Each fork of a low pallet stacker is an upside-down channel that sinks over a fixed leg. This is its upper plate. Two per truck, 400 a year, one design for both sides.

Sizes are from the back of the carriage's cross plate and the fork's middle line.
- The cross plate is 50.8 mm thick, and the fork passes through it. The fork reaches 1,150 mm beyond.
- Two side plates, 19 mm thick and 60 mm deep at the cross plate, stand under the top's edges, 185 mm over the outside.
- With the fork down, the leg's roller (85 mm diameter, 110 mm wide, axle 569 mm ahead) rises 3 mm above the top's underside.
- The fork must slide under pallets in a 104 mm opening. The top's underside is 82 mm above the floor.
- A 4 mm sensor lead runs under the top to the tip. It must stay between 55 mm (roller) and 67 mm (weld) to the right of the middle.

Load: up to 8.7 kN per fork, 600 mm beyond the cross plate.

Height is scarce, so the top is a 7.94 mm plate and the side plates give the section its depth. Together they have an inertia of about 173 cm⁴. At the cross plate, 8.7 kN × 600 mm puts about 75 MPa in the top's upper face, easy for S355. The upper face then lies 90 mm above the floor, 14 mm under the pallet's opening.

The roller would strike the plate, so a window of 52 × 116 mm lies over it. That leaves 3 mm at each end of the roller and about 10 mm fore and aft at the height of the underside. Its corners are rounded to 6 mm.

The tip's corners have a 20 mm radius, and its upper face falls at 15° to a 2 mm edge, so it slides under a pallet instead of butting against it. Four M4 threads, 53 mm right of the middle, take clips that reach 9 mm further and hold the lead in its narrow lane. Everything but the threads and the bevel is laser cut.

The model, in build123d:

```python
"""Fork top."""

from build123d import *

UP = (0, 0, 1)
DOWN = (0, 0, -1)
CUT = Mode.SUBTRACT
EDGE_BREAK = 0.3  # of cut edges that a hand meets, brushed on at the bench; with edge=0 a piece is as cut
ROLLER_X = 785
ROLLER_W = 110
CROSS_X = 216
CROSS_T = 50.8
FORK_L = 1150
FORK_W = 185
FORK_TOP_T = 7.94
FORK_BEVEL, FORK_EDGE = 15, 2  # the tip's top face falls at that angle to that thickness
FORK_WINDOW = (52, ROLLER_W + 6, 6)  # over the load roller
CLIP_X = (130, 400, 680, 940)
CLIP_Y = 53


def rims(faces):
    """The edges round these faces and their openings, without round holes and the edges that they share."""
    edges = [e for face in faces for e in face.edges() if not e.is_closed]
    return ShapeList(e for e in edges if sum(e.is_same(other) for other in edges) == 1)


def faces_toward(builder, *ways):
    """The largest flat face toward each way."""
    return [builder.faces().filter_by(GeomType.PLANE).filter_by(lambda f: f.normal_at().dot(Vector(way)) > 0.999).sort_by(SortBy.AREA)[-1] for way in ways]


def break_edges(edges, size):
    if size:
        chamfer(edges, size)


def patch(x0, x1, y0, y1, mode=Mode.ADD):
    with Locations(((x0 + x1) / 2, (y0 + y1) / 2)):
        Rectangle(abs(x1 - x0), abs(y1 - y0), mode=mode)


def holes(d, points):
    with Locations(*points):
        Circle(d / 2, mode=CUT)


edge = EDGE_BREAK

tip = CROSS_T + FORK_L
with BuildPart() as top:
    with BuildSketch() as outline:
        patch(0, tip, -FORK_W / 2, FORK_W / 2)
        fillet(outline.vertices().group_by(Axis.X)[-1], 20)
        with Locations((ROLLER_X - CROSS_X, 0)):
            RectangleRounded(*FORK_WINDOW, mode=CUT)
        holes(4, [(x, -CLIP_Y) for x in CLIP_X])
    extrude(amount=FORK_TOP_T)
    split(bisect_by=Plane((tip, 0, FORK_EDGE), z_dir=Vector(UP).rotate(Axis.Y, FORK_BEVEL)), keep=Keep.BOTTOM)
    break_edges(rims(faces_toward(top, UP, Vector(UP).rotate(Axis.Y, FORK_BEVEL), DOWN)), edge)

result = top.part
```
